- A robot joint's wires pass along its axis. This part keeps them off the motor's hollow shaft, which spins round them at up to 3,000 rpm.
- Heights start at the outer face of the output flange and run toward the cap.
- Output flange: 20.5 mm bore, 7.5 thick. The part is fixed in it and turns with it, up to 179 degrees each way.
- Motor shaft: 22 mm bore, from 31 to 102.4 mm.
- Ball bearing: 20 mm bore, 4 wide, from 102.7 mm.
- Encoder hub and lock nut: 20 mm plain bore from 108.5 mm, then M20 × 1 up to 117.6 mm.
- A plastic bush, 17.3 mm outside and 4 long, is pressed into the cap end.
- Wires: a bundle of 7.4 × 3.7 mm that twists as the joint turns.
- Made 6,000 times a year. Gear grease touches the outside.

The wall must be thin and still take a thread and a bearing, so I use stainless 304, turned, with the press seat and the bearing's journal ground.

Outside it is 19.99 mm, which leaves 1.0 mm a side to the spinning shaft. The bore is 17 mm, for a wall of about 1.5 mm and ample room for the bundle to wind.

At the flange end a seat of 20.54 mm presses into the 20.5 mm bore. A 24 mm collar, 1.5 thick, stops against the flange's face and fixes the tube's depth. The seat is larger than the tube beyond it, so the journal passes the flange untouched.

The thread starts beyond the plain length that centres the encoder hub, and the tube ends just past the nut. Here the bore opens to 17.2 mm for the bush, 0.1 mm tight. Under the thread's root about 0.8 mm of wall is left. That suffices for a hub and a thin nut.

The model, in CadQuery:

```python
"""Large wire tube. Pressed into the output flange and borne in the ball bearing; keeps the harness off the motor shaft. Its threaded end takes the output's encoder hub.
z runs toward the cap, and the flange's outer face, where the brief's heights start, is at z = 3."""

import cadquery as cq

PUSH = 0.01
EDGE = 0.3
BOARD_T, RING_T, HUB_FLANGE = 1.6, 1.5, 1.2
READ_HEAD_H, AIR_GAP = 0.9, 0.4  # the iC-MU's height, and its distance from the ring
BUSH_SEAT = 0.2
BUSH_LENGTH = 4

# link face and output flange
boss_h = 3
gear_z = 9
# shaft, bearings and seal
tube_bore, tube_collar = 17, 24
press = 0.04
tube_bearing = ("6704-2RS", 20, 27, 4)
# rear carrier and brake
carrier_top = 94.5
# encoders and boards
nut = (23, 2.5)
post = (3, 18, 6, 5)

tube_d = tube_bearing[1]
tube_z = boss_h - 1.5
flange_top = gear_z + 1.5
encoder_z = carrier_top + post[1]
encoder_top = encoder_z + BOARD_T
output_ring_z = encoder_top + READ_HEAD_H + AIR_GAP
nut_z = output_ring_z + RING_T + HUB_FLANGE
tube_top = nut_z + nut[1] + 0.6

inside, collar, thread, mouth = tube_bore / 2, tube_collar / 2, (tube_d - PUSH) / 2, (tube_bore + BUSH_SEAT) / 2
seat, bush = (tube_d + 0.5 + press) / 2, tube_top - BUSH_LENGTH - 0.5

tube = (
    cq.Workplane("XZ")
    .polyline([
        (inside, tube_z + EDGE), (inside + EDGE, tube_z),
        (collar, tube_z), (collar, boss_h),
        (seat, boss_h), (seat, flange_top),
        (thread, flange_top + 1), (thread, tube_top - EDGE), (thread - EDGE, tube_top),
        (mouth + 0.2, tube_top), (mouth, tube_top - 0.2),
        (mouth, bush), (inside, bush - 0.3),
    ])
    .close()
    .revolve(360, (0, 0), (0, 1))
)

result = tube
```
